The rotating disc of a holding brake is squeezed between two steel plates when the power fails.

- Hub: 30 straight-flanked teeth, 54 mm at the root and 58 mm at the tip. The disc must float on them and slide on by hand.
- On its way to the hub it passes over a rotor 52.8 mm across.
- Plates: 4.7 ± 0.03 mm apart with the brake open, of which 0.15 to 0.25 mm must stay free. One plate has a 60 mm bore. Both are bare ground steel.
- Spacers round the disc leave a circle of 74 mm.
- Clamping force 372 N; at least 6 N m to be held, on both faces together.
- Used mainly at standstill; 6,000 a year.

With 372 N on two faces at a mean radius of 33 mm, 6 N m needs a friction of 0.24. A phenolic-bound lining gives about 0.35 on bare steel, or 8.6 N m, which leaves room for a bad day. The pressure is only 372 N / 1,331 mm² = 0.28 MPa, on the ring between the 60 mm bore and the face's edge at 72.8 mm.

The whole disc is lining, with no steel carrier. It is hot-pressed from a weighed charge, teeth included, and both faces are then skimmed to 4.5 ± 0.02 mm, since thickness sets the free gap: with the plates' ± 0.03 mm it stays within 0.15 to 0.25 mm.

The outside is 73 mm, 0.5 mm clear of the spacers, and tapers by 3° from the middle to both faces so that it leaves the mould. The bore is 54.3 mm between opposite teeth and passes over the rotor. The teeth have a little play on the hub, and their ends are chamfered on both faces, so the disc goes on either way round.

The part in CadQuery (millimetres):

```python
"""Friction disc. more is the stock on each face as it is moulded."""

from math import cos, degrees, radians, sin
import cadquery as cq

disc_t = 4.5
disc_d = 73
spline_teeth, spline_tip, spline_root, spline_play, spline_lead = 30, 58, 54, 0.08, 1  # the disc passes over the finished rotor


def polar(r, angle):
    return r * cos(radians(angle)), r * sin(radians(angle))


def level(z):
    return cq.Workplane("XY", origin=(0, 0, z))


def every(count, start=0):
    return [start + k * 360 / count for k in range(count)]


def spline(plane, play=0):
    """Straight-flanked teeth at about 30 degrees."""
    step, grow = 360 / spline_teeth, degrees(play / (spline_tip / 2))
    tooth = [(spline_root / 2 + 2 * play, -0.36 * step - grow / 3), (spline_tip / 2 + 2 * play, -0.14 * step - grow / 3)]
    tooth += [(r, -w) for r, w in tooth[::-1]]
    return plane.polyline([polar(r, a + w) for a in every(spline_teeth) for r, w in tooth]).close()


more = 0

bore = spline_root / 2 + 2 * spline_play - 0.2
mouth, deep = bore + 0.2 + spline_lead + more, spline_lead + 0.2
lead = (
    cq.Workplane("XZ")
    .polyline([(0, -more), (mouth, -more), (bore, deep), (bore, disc_t - deep), (mouth, disc_t + more), (0, disc_t + more)])
    .close()
    .revolve(360, (0, 0, 0), (0, 1, 0))
)

disc = (
    level(disc_t / 2)
    .circle(disc_d / 2)
    .extrude(disc_t / 2 + more, both=True, taper=3)
    .cut(spline(level(-more), spline_play).extrude(disc_t + 2 * more))
    .cut(lead)
)

result = disc
```
